- Joins upper arm and forearm of a welding robot and carries its wire feeder; 400 a year. It rides 765 mm from the shoulder, so weight counts.
- Datum: elbow axis in the robot's middle plane; x forward, y left, z up.
- Elbow reducer: pilot 160 mm, sixteen M8 on 175 mm, flange seat y −51. Motor: face y 4, pilot 70 mm, four M6 on 90 mm.
- Forearm drive: axis along x at z 190; a cartridge 154 mm across enters from the front. Face x 188, 156 mm seat, eight M6 on 168 mm.
- Rear cap: x −103, four M5 on 154 mm.
- Cable box: face y −92, M5 at x 111 ±56.5, z 202 ±58.
- Feeder tray: M8 at x 39 and 152, y ±66, z 290.
- Two end stops at radius 114 from the elbow axis.
- Zero pin: 8 mm reamed hole at x −20, z −111, in line with one in the upper arm when the elbow stands at zero.
- Lifting: the robot, 232 kg, hangs on a sling of three legs; one passes through a 30 mm hole in this housing's gusset, at x 96, z 83.
- Loads: 690 N·m at the elbow, 180 N·m from the forearm, feeder 11 kg.

Two drives cross here at right angles, one above the other. The housing is therefore a level barrel standing on a short ring, sand cast in A356 with two cores. In iron it would weigh well over twice as much, and each kilogram costs the shoulder 0.765 × 9.81 = 7.5 N·m.

The barrel is 180 mm across with a 9 mm wall and 291 mm long. It is open at both ends: the forearm drive slides in from the front, and its wiring is reached from the rear. A gusset ties the barrel's front to the ring below, against the forearm's 180 N·m.

Two ribs rise from the barrel to z 290 for the tray, so only their tops are milled. A pad on the right takes the cable box and opens into the barrel. A 32 mm hole on the left lets leads out to motor and feeder.

The elbow motor's seat is centred on a bore cut in line with the reducer's.

The model, in CadQuery:

```python
"""Elbow housing."""

import math

import cadquery as cq


def at(x, y, z=0):
    return cq.Location((x, y, z))


def turn(axis, angle):
    return cq.Location((0, 0, 0), axis, angle)


X, Y, Z = (1, 0, 0), (0, 1, 0), (0, 0, 1)
ELBOW_RISE = 190
CARRIER_SIDE = 95  # from the middle plane to the output faces of J2 and J3
STOCK = 3  # on the machined faces of castings
DRAFT = 1.5
LEAD_IN = 0.8
FLIP = turn(X, 180)
NEAR, FAR, AHEAD = turn(X, 90), turn(X, -90), cq.Location(cq.Plane.named("YZ"))  # z toward -y, +y and +x
BARREL = at(0, 0, ELBOW_RISE) * AHEAD  # J4, in the elbow housing
ON_ARM = at(0, -CARRIER_SIDE, 0) * FAR
PITCH = {5: 0.8, 6: 1, 8: 1.25, 10: 1.5}


class Seat:
    """A stepped bore: (diameter, depth) from its mouth inward."""

    def __init__(self, place, steps):
        self.place = place
        self.steps = steps


def polar(radius, angle):
    return radius * math.cos(math.radians(angle)), radius * math.sin(math.radians(angle))


def ring(pitch_circle, count, start=0):
    return [polar(pitch_circle / 2, start + k * 360 / count) for k in range(count)]


def corners(x, y):
    return [(x, y), (-x, y), (-x, -y), (x, -y)]


def spots(frame, points, z=0, flip=False):
    return [frame * at(x, y, z) * (FLIP if flip else cq.Location()) for x, y in points]


def tapped(d, depth, places, blind=True, pitch=None):
    return hole_shape(d, depth, core_hole(d, depth, pitch or PITCH[d]) if blind else None), places


def reamed(d, depth, places, blind=True):
    return hole_shape(d, depth, (d - 0.08, depth + 1) if blind else None), places


def core_hole(d, depth, pitch):
    """Diameter and depth of the drill that goes before a tap."""
    return round((d - pitch) * 10 + 0.1) / 10, depth + 2 * pitch


def outline(points):
    """A polygon; a third number rounds that corner."""
    wire = cq.Wire.makePolygon([cq.Vector(*p[:2]) for p in points], close=True)
    for x, y, size in [p for p in points if len(p) > 2 and p[2]]:
        corner = min(wire.Vertices(), key=lambda v: (v.Center() - cq.Vector(x, y)).Length)
        wire = wire.fillet2D(size, [corner])
    return cq.Sketch().face(wire)


def oblong(x0, x1, y0, y1, radius=0):
    return outline([(x0, y0, radius), (x1, y0, radius), (x1, y1, radius), (x0, y1, radius)])


def discs(d, points=((0, 0),)):
    return cq.Sketch().push(list(points)).circle(d / 2).reset()


def revolved(profile, place=cq.Location()):
    """A profile of (radius, height), turned about the z of place."""
    body = cq.Workplane("XZ").placeSketch(outline(profile)).revolve(360, (0, 0, 0), (0, 1, 0))
    return cq.Workplane(obj=body.val().moved(place))


def prism(sketch, z0, z1, place=cq.Location(), draft=0, edge=0):
    """The sketch from z0 to z1, narrowing by draft, its far edge rounded."""
    body = cq.Workplane("XY").placeSketch(sketch).extrude(abs(z1 - z0), taper=draft)
    if z1 < z0:
        body = body.mirror("XY")
    if edge:
        body = body.faces(">Z" if z1 > z0 else "<Z").edges().fillet(edge)
    return cq.Workplane(obj=body.val().moved(place * at(0, 0, z0)))


def parted(sketch, z0, z1, place=cq.Location(), draft=DRAFT):
    """A cast body that narrows both ways from its parting at z = 0."""
    return prism(sketch, 0, z0, place, draft).union(prism(sketch, 0, z1, place, draft))


def blend(body, shape, radius):
    """Adds a boss or rib, with a fillet at its root."""
    old = cq.Compound.makeCompound([*body.edges().vals(), *shape.edges().vals()])

    def at_root(edge):
        return old.distance(cq.Vertex.makeVertex(*edge.positionAt(0.5).toTuple())) > 1e-3

    return body.union(shape).edges().filter(at_root).fillet(radius)


def hole_shape(d, depth, drill=None):
    """A through hole or, with the diameter and depth of its drill, a blind one."""
    r = d / 2
    mouth = [(0, 0.5), (r, 0.5)]
    if not drill:
        return revolved([*mouth, (r, -depth - 0.5), (0, -depth - 0.5)])
    d, deep = drill
    return revolved([*mouth, (r, -depth), (d / 2, -depth), (d / 2, -deep), (0, -deep - d / 2 * math.tan(math.radians(20)))])


def bored(seat):
    profile, top = [(0, STOCK + 1), (seat.steps[0][0] / 2 + LEAD_IN, STOCK + 1)], 0
    for d, depth in seat.steps:
        profile += [(d / 2 + LEAD_IN, -top), (d / 2, -top - LEAD_IN), (d / 2, -depth)]
        top = depth
    return revolved([*profile, (0, -top)], seat.place)


def cored(seat, reach=25):
    """The core that leaves stock in a seat, with its print."""
    profile, top = [(0, reach), (seat.steps[0][0] / 2 - STOCK, reach - 2)], None
    for d, depth in seat.steps:
        floor = STOCK - depth
        profile += [(d / 2 - STOCK, top)] * (top is not None) + [(d / 2 - STOCK, floor)]
        top = floor
    return revolved([*profile, (0, top)], seat.place)


def facing(sketch, z, place=cq.Location(), height=STOCK + 1):
    return prism(sketch, z, z + height, place)


STOP_DOWEL_IN = 20
ARM_DOWEL_D = 8
PLUG_D = 10
PLUG_PITCH = 1
CAST_GROMMET = 32  # the hole for a split grommet in a cast wall; the leads pass through it with their plugs on


class SERVO_750:
    """AC servo motor 750 W, 2.4 N m, 220 V, flange 80"""

    side, pilot, pitch_circle, screw = 80, 70, 90, 6


def servo_holes(servo):
    return ring(servo.pitch_circle, 4, 45)


class SIZE_40:
    """cycloidal reducer, two-stage, size 40, 121 to 1, 412 N m"""

    pilot, flange, flange_to, pitch_circle = 160, 190, 44, 175
    motor, seal = 99, (30, 47, 7)


CASE_SCREWS = 16
RING_FACE = 7  # from the carrier's face to the face of the housing
MOTOR_WALL, MOTOR_RECESS = 22, 6.5


def case_holes(unit):
    return ring(unit.pitch_circle, CASE_SCREWS, 180 / CASE_SCREWS)


def case_seat(frame, unit):
    return Seat(frame * at(0, 0, RING_FACE) * FLIP, [(unit.flange + 2, unit.flange_to - RING_FACE), (unit.pilot, unit.motor - MOTOR_WALL - RING_FACE)])


def motor_seat(frame, unit, servo):
    return Seat(frame * at(0, 0, unit.motor), [(servo.pilot, MOTOR_RECESS), (unit.seal[1], MOTOR_RECESS + unit.seal[2] + 0.5), (unit.seal[1] - 8, MOTOR_WALL)])


def datum_bore(frame, unit):
    """The way through the motor's wall. It is bored in line with the case's seat, and the motor's seat is centred on it."""
    return Seat(frame * at(0, 0, unit.motor - MOTOR_WALL) * FLIP, [(unit.seal[1] - 8, MOTOR_WALL + STOCK)])


def motor_holes(frame, unit, servo, fill_angle=-15):
    """The threads for the motor, and for the plug through which the reducer is filled."""
    return [tapped(servo.screw, 1.75 * servo.screw, spots(frame, servo_holes(servo), unit.motor)),
            tapped(PLUG_D, MOTOR_WALL, spots(frame, [polar(servo.side / 2 + 14, fill_angle)], unit.motor), False, PLUG_PITCH)]


OVERRUN = 2
ARM_STOP_SLANT = 25
ARM_STOP_SCREWS = [(1, -15), (1, 15)]
ARM_STOP_DOWEL = [(2, 0)]
J3_RANGE = (-155, 75)
J3_LUG = 154


def arm_stops(radius, *lugs):
    """lugs: the angles at which the arm's lug stands at the ends of the range, each with the way in which it overruns."""
    return [NEAR * turn(Z, angle + way * (OVERRUN + ARM_STOP_SLANT)) * at(radius, 0, CARRIER_SIDE - RING_FACE) for angle, way in lugs]


def stop_holes(stops):
    return {"stop": tapped(10, 19, [p for stop in stops for p in spots(stop, ARM_STOP_SCREWS)]),
            "stop dowel": reamed(ARM_DOWEL_D, STOP_DOWEL_IN, [p for stop in stops for p in spots(stop, ARM_STOP_DOWEL)])}


def stop_boss(grown):
    return oblong(-20 - grown, 14 + grown, -27 - grown, 27 + grown, 9 + grown)


RING_NEAR = CARRIER_SIDE - RING_FACE
TAB_HALF = 17
TAB_OUT = 15
TAB_HOLE = 8
J3_STOP_R, J3_TAB = 114, (-20, -111)
BARREL_R, BARREL_REAR, BARREL_FRONT, BARREL_ROOM, REAR_MOUTH = 90, -103, 188, 81, 68
ELBOW_R, ELBOW_FAR, CHEEK_NEAR = 106, SIZE_40.motor - CARRIER_SIDE, 78
ELBOW_CHEEK = [(BARREL_REAR + 1, 170), (BARREL_REAR + 1, 40), (48, 40), (48, 170)]
ELBOW_HEEL = [(BARREL_REAR + 1, 0), (BARREL_REAR + 1, -72, 12), (-60, -76), (0, 0)]
GUSSET = [(40, 110), (40, 30), (88, 20), (164, 104), (164, 110)]
GUSSET_RIB = [(80, 24), (90, 15, 3), (172, 105), (160, 112)]
GUSSET_HOLE = (96, 83)
J3_STOPS = arm_stops(J3_STOP_R, (90 + J3_LUG + J3_RANGE[0], -1), (90 + J3_LUG + J3_RANGE[1], 1))
JUNCTION_FACE, JUNCTION_PAD = 92, (63, 69)
JUNCTION = NEAR * at(111, 202, JUNCTION_FACE)
JUNCTION_HOLES = corners(56.5, 58)
HARNESS_WAY = (66, 130, 158, 226)  # through the pad into the barrel
TRAY_HIGH, TRAY_RIBS, TRAY_RIB_HALF = 290, (39, 152), 84
TRAY_HOLES = [(x, y) for x in TRAY_RIBS for y in (-66, 66)]
FAR_OUTLET = BARREL * at(0, 0, -40) * turn(Z, -25) * at(BARREL_R, 0, 0) * turn(Y, 90)  # leads of J3 and the feeder
RING_SCREWS, CAP_SCREWS = ring(168, 8, 22.5), ring(154, 4)
J3_CASE_SEAT, J3_MOTOR_SEAT, J3_DATUM = case_seat(ON_ARM, SIZE_40), motor_seat(ON_ARM, SIZE_40, SERVO_750), datum_bore(ON_ARM, SIZE_40)
J4_SEAT = Seat(BARREL * at(0, 0, BARREL_FRONT), [(156, 27)])
ELBOW_HOLES = {
    "J3 case": tapped(8, 18, spots(ON_ARM, case_holes(SIZE_40), SIZE_40.flange_to, True)),
    "J3 motor": motor_holes(ON_ARM, SIZE_40, SERVO_750)[0],
    "J3 fill": motor_holes(ON_ARM, SIZE_40, SERVO_750)[1],
    **stop_holes(J3_STOPS),
    "junction": tapped(5, 11, spots(JUNCTION, JUNCTION_HOLES)),
    "mark": reamed(TAB_HOLE, 16, spots(NEAR, [J3_TAB], 8), False),
    "ring": tapped(6, 16, spots(BARREL, RING_SCREWS, BARREL_FRONT)),
    "cap": tapped(5, 10, spots(BARREL, CAP_SCREWS, BARREL_REAR, True)),
    "tray": tapped(8, 15, spots(cq.Location(), TRAY_HOLES, TRAY_HIGH)),
    "outlet": (hole_shape(CAST_GROMMET, 12), [FAR_OUTLET]),
    "test": tapped(PLUG_D, 10, [NEAR * at(-26, ELBOW_RISE, BARREL_R)], False, PLUG_PITCH),  # port for the leak test of the casting, whose other openings are then blanked
}


def elbow_casting():
    near, far, rear, front = RING_NEAR + STOCK, -ELBOW_FAR - STOCK, BARREL_REAR - 2 * STOCK, BARREL_FRONT + STOCK
    body = (
        prism(discs(2 * BARREL_R), rear, front, BARREL)
        .union(parted(discs(2 * ELBOW_R + 3), far, near, NEAR, draft=1))
        .union(prism(outline(ELBOW_CHEEK), 0, CHEEK_NEAR, NEAR, 1, 6))
        .union(prism(oblong(BARREL_REAR + 1, 48, 66, 170, 6), 0, -36, NEAR, DRAFT, 8))
    )
    body = blend(body, prism(outline(ELBOW_HEEL), 0, 26, NEAR, DRAFT, 3), 3)
    body = body.union(parted(outline(GUSSET), -7, 7, NEAR))
    body = blend(body, parted(outline(GUSSET_RIB), -24, 24, NEAR), 4)
    body = body.union(parted(oblong(J3_TAB[0] - TAB_HALF, J3_TAB[0] + TAB_HALF, -ELBOW_R - TAB_OUT + 2, -ELBOW_R + 14, 4), -8, 8, NEAR))
    for stop in J3_STOPS:
        body = body.union(prism(stop_boss(1.5), -RING_NEAR, STOCK, stop, 1))
    pad = oblong(-JUNCTION_PAD[0] - 2, JUNCTION_PAD[0] + 2, -JUNCTION_PAD[1] - 2, JUNCTION_PAD[1] + 2, 10)
    body = blend(body, prism(pad, -JUNCTION_FACE, STOCK, JUNCTION, 1), 4)
    for x in TRAY_RIBS:
        body = body.union(parted(oblong(x - 12, x + 12, ELBOW_RISE + 20, TRAY_HIGH + STOCK + 1.5, 4), -TRAY_RIB_HALF, TRAY_RIB_HALF, NEAR, draft=1))
    for z in (10, -10):
        body = body.cut(prism(discs(30, [GUSSET_HOLE]), z, -z / 100, NEAR, 3))

    mouth, step = J4_SEAT.steps[0][0] / 2 - STOCK, BARREL_FRONT - J4_SEAT.steps[0][1] + 1
    room = (
        revolved([(0, rear - 36), (REAR_MOUTH, rear - 34), (REAR_MOUTH, BARREL_REAR + 16), (BARREL_ROOM, BARREL_REAR + 24, 4), (BARREL_ROOM, step),
                  (mouth, step), (mouth, front + 34), (0, front + 36)], BARREL)
        .union(prism(oblong(BARREL_REAR + 20, 36, 114, 170, 8), 0, CHEEK_NEAR - 11, NEAR, DRAFT, 6))
        .union(prism(oblong(*HARNESS_WAY, 8), 50, JUNCTION_FACE + 25, NEAR, DRAFT))
    )
    seat = cored(J3_CASE_SEAT).union(
        prism(discs(J3_MOTOR_SEAT.steps[2][0] - 2 * STOCK), -MOTOR_WALL - STOCK - 1, 25, J3_MOTOR_SEAT.place)
    )
    return body, room, seat


body, room, seat = elbow_casting()
housing = body.cut(room).cut(seat)

housing = housing.cut(facing(discs(2 * ELBOW_R + 4), 0, J3_CASE_SEAT.place))
for stop in J3_STOPS:
    housing = housing.cut(facing(stop_boss(2), 0, stop))
housing = (
    housing
    .cut(facing(oblong(-JUNCTION_PAD[0] - 8, JUNCTION_PAD[0] + 8, -JUNCTION_PAD[1] - 8, JUNCTION_PAD[1] + 8), 0, JUNCTION))
    .cut(facing(discs(2 * ELBOW_R - 80), 0, J3_MOTOR_SEAT.place))
    .cut(facing(discs(2 * BARREL_R + 2), BARREL_FRONT, BARREL, 10))
    .cut(facing(discs(2 * BARREL_R + 2), -BARREL_REAR, BARREL * FLIP, 10))
    .cut(facing(oblong(0, BARREL_FRONT, -100, 100), TRAY_HIGH, height=10))
)
for bore in (J3_CASE_SEAT, J3_DATUM, J3_MOTOR_SEAT, J4_SEAT):
    housing = housing.cut(bored(bore))
for shape, places in ELBOW_HOLES.values():
    housing = housing.cut(cq.Workplane("XY").newObject([shape.val().moved(place) for place in places]))

result = housing
```
